Design the standard finger for our gripper; users will wear it out, swap it and copy it.

It bolts to the outer face of a jaw lug. Measured from the lug's M6 thread, the lug reaches 7.7 mm up and 4.5 mm down and is 18 mm wide. Two 3.02 mm holes, 6 mm either side of the thread at the same height, take locating pins that stay with the finger. The gripper's body begins 9.2 mm above the thread.

The part to hold is an 18 mm cube on a table. The table is 50.3 mm below the thread, and the grip should act 39.3 mm below it. When the cube is held, its side lies 1.5 mm inboard of the lug's outer face.

Grip 80 N; if one finger jams, 200 N. Sideways, 40 N. Keep it light, as it moves with the jaw. Each gripper has two: 800 a year.

Users will copy this finger, so it should be easy to mill: pad, seat and pin holes in one set-up, the stepped back in the other. Aluminium 6061-T6 keeps it light, and it is anodised.

The seat lies flat on the lug. Just below the lug the finger steps in by 1.5 mm to the pad. It ends 46 mm under the screw, 4.3 mm above the table.

It is 7.5 mm thick at the seat and 5 mm in the blade, and narrows from 18 to 9 mm at the tip. With 200 N at the pad, the section beside the lug's lower edge sees 200 × 34.6 / 169 = 41 MPa, and the top of the blade 200 × 14.8 / 75 = 39 MPa. The two are nearly equal. Through the screw and pin holes it is at most 200 × 39.3 / 57 = 138 MPa, half the alloy's yield of about 275 MPa.

One M6 screw with a small head, 8.5 mm across, holds it, the head sunk 1.5 mm. The counterbore is 9 mm wide, so a standard M6 cap head, 10 mm across, does not go in. Two 3 mm pins, pressed 4 mm deep, fix its position, so a replacement returns to the same place.

CAD program (build123d, mm):

```python
"""Finger."""

import math
from build123d import *

SEAM = 0.2
CUBE = 18
PRESS = 0.02
GAP = 9
LUG_T = 6
LUG_W = 18
LUG_HOLE_UP = 4.5
PIN_PITCH = 12
PIN_D = 3
FINGER_T, FINGER_TOP, FINGER_KNEE, FINGER_WAIST, FINGER_TIP = 7.5, 8, -19, -24.5, -46
BLADE_T, TIP_W, TIP_CUT, FINGER_BLEND = 3.5, 9, 1, 6
FINGER_HEAD_D, FINGER_HEAD_SINK = 8.5, 1.5
CLEAR = {2: 2.4, 2.5: 2.9, 3: 3.4, 6: 6.6}
REAM_STOCK = 0.2
FINGER_X = GAP / 2 + LUG_T
PAD = FINGER_X - CUBE / 2
FINGER_LEDGE = -LUG_HOLE_UP - SEAM
PIN_HOLE = (4.5, 5.2)
CUT = Mode.SUBTRACT
PIN_YS = (-PIN_PITCH / 2, PIN_PITCH / 2)
FINGER_SIDE = [(0, FINGER_TOP), (0, FINGER_LEDGE), (-PAD, FINGER_LEDGE), (-PAD, FINGER_TIP), (BLADE_T - TIP_CUT, FINGER_TIP),
               (BLADE_T, FINGER_TIP + TIP_CUT), (BLADE_T, FINGER_WAIST), (FINGER_T, FINGER_KNEE), (FINGER_T, FINGER_TOP)]
FINGER_FACE = [(-LUG_W / 2, FINGER_TOP), (-LUG_W / 2, FINGER_WAIST), (-TIP_W / 2, FINGER_TIP), (TIP_W / 2, FINGER_TIP),
               (LUG_W / 2, FINGER_WAIST), (LUG_W / 2, FINGER_TOP)]


def outward(angle, radius, z, side=0):
    """A place on an upright wall, with its z pointing out along the angle."""
    return Rot(0, 0, angle) * Location(Plane((radius, side, z), (0, 1, 0), (1, 0, 0)))


def turned(*points):
    """A solid of revolution about z, from (radius, z) corners."""
    with BuildPart() as part:
        with BuildSketch(Plane.XZ):
            Polygon(*points, align=None)
        revolve(axis=Axis.Z)
    return part.part


def blind_hole(d, drill, depth, drill_depth):
    """Tapped or reamed to depth, with the rest of the drilled hole and its point below."""
    point = drill / 2 / math.tan(math.radians(59))
    return turned((0, 0), (0, -drill_depth - point), (drill / 2, -drill_depth), (drill / 2, -depth), (d / 2, -depth), (d / 2, 0))


def dowel_hole(d, depths):
    return blind_hole(d - PRESS, d - REAM_STOCK, *depths)


def finger_side():
    with BuildSketch() as side:
        Polygon(*FINGER_SIDE, align=None)
        fillet([v for v in side.vertices() if FINGER_WAIST - 0.1 < v.Y < FINGER_KNEE + 0.1], FINGER_BLEND)
    return side.sketch


with BuildPart() as part:
    with BuildSketch(Plane.XZ):
        add(finger_side())
    extrude(amount=LUG_W, both=True)
    with BuildSketch(Plane.YZ):
        Polygon(*FINGER_FACE, align=None)
    extrude(amount=2 * FINGER_T, both=True, mode=Mode.INTERSECT)
    with Locations(outward(0, FINGER_T, 0)):
        CounterBoreHole(CLEAR[6] / 2, (FINGER_HEAD_D + 0.5) / 2, FINGER_HEAD_SINK, FINGER_T)
    with Locations(*[outward(180, 0, 0, y) for y in PIN_YS]):
        add(dowel_hole(PIN_D, PIN_HOLE), mode=CUT)

result = part.part
```
